A sliding table's carriage joins four guide blocks to the tool and takes the push of a ball nut. From its middle and the blocks' top plane, the blocks, 44 wide, stand at ±60 across and ±48 along, each with M5 threads 6 deep on 32 × 36, and their end screws reach 86.75 along; the nut's housing, 52 wide and 40 long, is centred 21 along, rises to 15 and has M5 threads on 40 × 24, while a fixed block 73 wide and 11.5 high and a nut flange 48 wide and 12.5 high must fit below. Tools use M6 screws at ±60, five at 30 pitch, and must clear the far end plate, 24.5 high, though the motor end's stands 35.5 high; it carries 2,450 N down and 1,070 N of thrust, 5,100 N at a stop, must strike the end plates before the blocks do, has 180 of length to fit in, and 500 are made a year.

A length of 175 puts the end faces at 87.5, so they meet the end plates 0.75 ahead of the guide blocks' screws. The width of 165 just covers the blocks, and the 28 mm thickness lifts tools 3.5 over the far end plate. The motor end's plate stands 7.5 above the carriage's top, so a tool must not overhang the carriage at that end unless it is raised clear.

A channel 76 wide and 13.5 deep clears the fixed block by 1.5 a side and the nut flange by 1 above. In its roof a pocket 1.5 deep and 40.1 long keys the housing against thrust, so its screws needn't take shear. The pocket is 62 wide, which keeps its rounded corners clear of the housing's square ones. Even if the whole plate were 13 thick, 2,450 N midway between the rails would give about 15 MPa.

Screw heads are sunk 8, so a stock M5 × 25 enters the blocks by 5. The tool threads are blind.

It is milled from 30 mm plate in 6061-T6, with block seats and pocket cut in one set-up.

CAD program (FreeCAD, mm):

```python
"""Carriage. Origin in the middle of the plane that lies on the guide blocks."""

import math
import FreeCAD as App
import Part
from FreeCAD import Vector

PITCH = {2.5: 0.45, 3: 0.5, 4: 0.7, 5: 0.8, 6: 1.0, 8: 1.25}
TAP_DRILL = {3: 2.5, 4: 3.3, 5: 4.2, 6: 5.0, 8: 6.8}
CLEARANCE = {3: 3.4, 5: 5.5, 6: 6.6, 8: 9.0}
COUNTERBORE = {3: 6.0, 5: 9.0, 6: 11.0, 8: 14.0}
DRILL_ANGLE = 140
EDGE = 0.5  # chamfer on outer edges
MOUTH = 0.3  # chamfer on the mouths of holes
CELL = 30
RAIL_X = 2 * CELL
GUIDE_HOLES = (32, 36)
GUIDE_PITCH = 96
CARRIAGE_W, CARRIAGE_L, CARRIAGE_T = 165, 175, 28
CARRIAGE_R = 1
CHANNEL_W, CHANNEL_DEPTH = 76, 13.5
CARRIAGE_SINK = 8
TOOL_HOLES, TOOL_PITCH = 5, 30  # M6, in two rows over the rails
TOOL_THREAD = 14
HOUSING_OFFSET, HOUSING_HOLES = 21, (40, 24)
POCKET_W, POCKET_L, POCKET_DEPTH, POCKET_R = 62, 40.1, 1.5, 3.5  # keys the nut housing against thrust
SIDES = (-1, 1)


def grid(across, along, x=0, y=0):
    """The four corners of a rectangular hole pattern."""
    return [(x + i * across / 2, y + j * along / 2) for i, j in ((-1, -1), (-1, 1), (1, 1), (1, -1))]


GUIDES = grid(2 * RAIL_X, GUIDE_PITCH)
GUIDE_SCREWS = [hole for centre in GUIDES for hole in grid(*GUIDE_HOLES, *centre)]
HOUSING_SCREWS = grid(*HOUSING_HOLES, y=HOUSING_OFFSET)
TOOL_SCREWS = [(side * RAIL_X, side * (k - TOOL_HOLES // 2) * TOOL_PITCH) for side in SIDES for k in range(TOOL_HOLES)]


def point_length(d):
    return d / 2 / math.tan(math.radians(DRILL_ANGLE / 2))


def drilled_depth(size, thread):
    """A blind hole is drilled three pitches deeper than its thread."""
    return thread + 3 * PITCH[size]


def turned(*points):
    """A solid of revolution about z from its (radius, z) outline."""
    outline = [Vector(r, 0, z) for r, z in points]
    face = Part.Face(Part.makePolygon(outline + outline[:1]))
    return face.revolve(Vector(0, 0, 0), Vector(0, 0, 1), 360)


def blind_hole(d, depth, drill, drill_depth):
    """The room of a tapped or reamed hole under z = 0, with its chamfer and the drill's point."""
    return turned((0, 0), (d / 2 + MOUTH, 0), (d / 2, -MOUTH), (d / 2, -depth), (drill / 2, -depth),
                  (drill / 2, -drill_depth), (0, -drill_depth - point_length(drill)))


def tapped_hole(size, thread):
    return blind_hole(size, thread, TAP_DRILL[size], drilled_depth(size, thread))


def screw_hole(size, sink, through):
    """The room of a counterbored hole for a socket screw, under z = 0."""
    bore, hole = COUNTERBORE[size] / 2, CLEARANCE[size] / 2
    return turned((0, 0), (bore + MOUTH, 0), (bore, -MOUTH), (bore, -sink), (hole, -sink), (hole, -through), (0, -through))


def end_rims(shape):
    """All edges in the two end faces along z."""
    heights = [e.CenterOfMass.z for e in shape.Edges]
    low, high = min(heights), max(heights)
    return [e for e, z in zip(shape.Edges, heights) if z - low < 1e-4 or high - z < 1e-4]


def rounded_box(width, length, height, radius, y=0, z=0):
    """A box centred on (0, y) and standing on z, with its upright edges rounded."""
    box = Part.makeBox(width, length, height, Vector(-width / 2, y - length / 2, z))
    upright = [e for e in box.Edges if abs(e.CenterOfMass.z - z - height / 2) < 1e-4]
    return box.makeFillet(radius, upright)


carriage = rounded_box(CARRIAGE_W, CARRIAGE_L, CARRIAGE_T, CARRIAGE_R)
carriage = carriage.cut(Part.makeBox(CHANNEL_W, CARRIAGE_L, CHANNEL_DEPTH, Vector(-CHANNEL_W / 2, -CARRIAGE_L / 2, 0)))
carriage = carriage.makeChamfer(EDGE, end_rims(carriage))

carriage = carriage.cut(rounded_box(POCKET_W, POCKET_L, POCKET_DEPTH, POCKET_R, HOUSING_OFFSET, CHANNEL_DEPTH))
pocket_rim = [e for e in carriage.Edges
              if abs(e.CenterOfMass.z - CHANNEL_DEPTH) < 1e-4
              and abs(e.CenterOfMass.x) < POCKET_W / 2 + 0.01
              and abs(e.CenterOfMass.y - HOUSING_OFFSET) < POCKET_L / 2 + 0.01]
carriage = carriage.makeChamfer(MOUTH, pocket_rim)

screw = screw_hole(5, CARRIAGE_SINK, CARRIAGE_T)
tapped = tapped_hole(6, TOOL_THREAD)
holes = [screw.translated(Vector(x, y, CARRIAGE_T)) for x, y in GUIDE_SCREWS + HOUSING_SCREWS]
holes += [tapped.translated(Vector(x, y, CARRIAGE_T)) for x, y in TOOL_SCREWS]
carriage = carriage.cut(holes)

result = carriage
Part.show(result)
```
